We need the front wall of a bench machine's base, 400 a year. It also supports a heated hood. Datum: mid-length (x positive to the right, seen from the front), centreline (y positive to the front), lower edge.

- End walls: outer faces x ±550, 1.2 thick, 470 wide, 186 high, with an opening 305 wide.
- Hood: rests at z 186, y 213 to 231. Its M5 shoulder screw (head 11, shoulder 7) enters at x −348, y 221 and slides to −360; an M6 screw goes down at x 401, y 221.
- Oven: keep x ±380, y under 205 clear.
- Rollers: diameter 38, ends at y 188, centres x ±489, z 149. Their axles, 454 and 467 long, come in from below.
- Drive axle: M8 bolt at x 489, z 149, pulling 350 N lengthwise.
- Motor: M6 screws at (351, 112), (421, 112), (386, 43).
- Axle bolt and motor screws need 11 of travel towards −x.
- Corner plates: M6 at x ±448 and ±517, z 19.

The wall has to be a shelf for the hood as well, so one sheet is folded into a wall, a deck and a 27 mm lip, with a 15 mm hem below. It is 1.2 mm DC01 steel, laser cut, folded, welded to the end walls and powder coated.

The hem stops at x ±440, because 15 mm hems on both sides would leave 440 mm, too little for the axles. The lip is notched up to z 171, 3 mm above the rollers. Over the oven the deck is cut back to a 30 mm strip, which still carries the hood's foot.

A keyhole, 13 mm round and 8 mm in its slot, takes the shoulder screw. The motor screws and axle bolt have slots with 11 mm of travel. The 350 N pulls along the slot, so friction must hold it: 10 kN in the bolt × 0.15 gives 1,500 N. The corner screws and the hood's M6 screw get 8.7 mm holes for pressed-in M6 nuts.

CAD program (CadQuery, mm):

```python
"""Front side. The finished part has y negative to the front: the wall's outer face is at y = -235."""

import cadquery as cq

BASE_T = 1.2
CLEAR_M6 = 7
CLINCH = {4: (5.4, 7.9, 2), 5: (6.4, 8.7, 2), 6: (8.7, 11, 4)}  # hole, body, height
BOTH = (-1, 1)
LENGTH, WIDTH, HEIGHT = 1100, 470, 186
MOUTH = 305
LIP = 27
HEM, HEM_X = 15, 440
CORNER_HOLES = (33, 102)
CORNER_Z = 19
MOTOR_BOLTS = [(351, 112), (421, 112), (386, 43)]
SLOT = 11
DECK_CUT = (760, 410)  # keeps the painted deck out of the oven
PITCH = 12.7
TEETH = 14
LINKS = 168
AXLE_X, AXLE_Z = (LINKS - TEETH) * PITCH / 4, 149
TUBE_D = 38
HOOD_L = 780
HOOD_SCREW = (-360, 221)
KEYHOLE = 12
CLEAT_AT = (HOOD_L / 2 + 11, 221)


def side_channel(bolts):
    """A side of the base, at +y: hem, wall, deck and lip."""
    wall = cq.Workplane("XZ", origin=(0, WIDTH / 2, 0))
    deck = cq.Workplane("XY", origin=(0, 0, HEIGHT))
    t, r = BASE_T, 2 * BASE_T  # inside and outside bend radius
    y, lip_y = WIDTH / 2, MOUTH / 2
    side = (
        cq.Workplane("YZ")
        .moveTo(y - HEM, 0)
        .lineTo(y - r, 0).tangentArcPoint((r, r))
        .lineTo(y, HEIGHT - r).tangentArcPoint((-r, r))
        .lineTo(lip_y + r, HEIGHT).tangentArcPoint((-r, -r))
        .lineTo(lip_y, HEIGHT - LIP)
        .lineTo(lip_y + t, HEIGHT - LIP)
        .lineTo(lip_y + t, HEIGHT - r).tangentArcPoint((t, t))
        .lineTo(y - r, HEIGHT - t).tangentArcPoint((t, -t))
        .lineTo(y - t, r).tangentArcPoint((-t, -t))
        .lineTo(y - HEM, t)
        .close()
        .extrude(LENGTH / 2 - BASE_T, both=True)
    )

    # the axles go in here
    side = side.cut(
        cq.Workplane("XY")
        .pushPoints([(s * (HEM_X + LENGTH / 4), WIDTH / 2) for s in BOTH])
        .box(LENGTH / 2, 3 * HEM, 4 * BASE_T)
    )

    # the lip clears the sprocket tubes
    side = side.cut(
        cq.Workplane("XZ", origin=(0, MOUTH / 2, 0))
        .pushPoints([(s * (AXLE_X - 11), AXLE_Z) for s in BOTH])
        .rect(78, TUBE_D + 6)
        .extrude(2 * BASE_T, both=True)
        .edges("|Y")
        .fillet(8)
    )

    for x, z, d in [(AXLE_X, AXLE_Z, 9), *bolts]:
        side = side.cut(wall.pushPoints([(x - SLOT / 2, z)]).slot2D(SLOT + d, d).extrude(BASE_T))
    side = side.cut(
        wall.pushPoints([(s * (LENGTH / 2 - x), CORNER_Z) for s in BOTH for x in CORNER_HOLES])
        .circle(CLINCH[6][0] / 2)
        .extrude(BASE_T)
    )

    side = side.cut(deck.box(*DECK_CUT, 2 * LIP).edges("|Z").fillet(5))
    # keyhole for a shoulder screw DIN 923 M5
    x, y = HOOD_SCREW
    side = side.cut(deck.pushPoints([(x + KEYHOLE, y)]).circle(6.5).extrude(-LIP))
    side = side.cut(deck.pushPoints([(x + KEYHOLE / 2, y)]).slot2D(KEYHOLE + 8, 8).extrude(-LIP))
    return side.cut(deck.pushPoints([CLEAT_AT]).circle(CLINCH[6][0] / 2).extrude(-BASE_T))


result = side_channel([(x, z, CLEAR_M6) for x, z in MOTOR_BOLTS]).mirror("XZ")
```
